Where a bookcase's end panel stands on its plinth, the two are flush and a joint line shows 130 mm above the floor. A small moulding should make that line look intended.

- It runs along the plinth's flat outer face, 330 mm from the case's front corner to the wall.
- At the front corner it meets a moulding of the same profile, coming along the front at a right angle. This design sets the profile for both.
- The panel's bottom rail is glued and dowelled to the plinth, but its upright stiles only stand on it, and swell and shrink across their width. So only the plinth may hold the moulding.
- Shoes and vacuum cleaners knock it.
- One piece should serve both the left and the right end of the bookcase: 80 a year.

The moulding sits wholly on the plinth, with its top edge at the joint. The line then falls in the inner corner above it, and the stiles can move freely.

I make it from cherry strip, 18 high and 8 thick, with a flat back for the glue. Both outer edges are rounded to 4 mm, so a knock along its length meets no sharp edge. At the front corner the two mitred mouldings still meet in a square upright edge, which is eased by sanding once both are glued on.

Rounding both edges alike also makes the section symmetrical. Turned over, the same piece fits the other end of the bookcase, so there is only one part to cut. The front end is mitred at 45 degrees: the back is 330 long and the outer face 338. The wall end is square.

The part in CadQuery (millimetres):

```python
"""Bead return, drawn lying on its back.

x runs along the plinth, with the mitred front end at -x and the wall end at +x;
y runs along the moulding's height, and z stands out from the plinth.
The origin is at the middle of the back, 165 mm from the case's front corner.
"""

import cadquery as cq

CASE_D = 330
T = 18  # height of the strip
BEAD_T, BEAD_R = 8, 4

length = CASE_D

strip = (
    cq.Workplane("XZ")
    .polyline(
        [
            (-length / 2, 0),
            (length / 2, 0),
            (length / 2, BEAD_T),
            (-length / 2 - BEAD_T, BEAD_T),  # 45 degree mitre
        ]
    )
    .close()
    .extrude(T / 2, both=True)
    .edges("|X and >Z")
    .fillet(BEAD_R)
)

result = strip
```
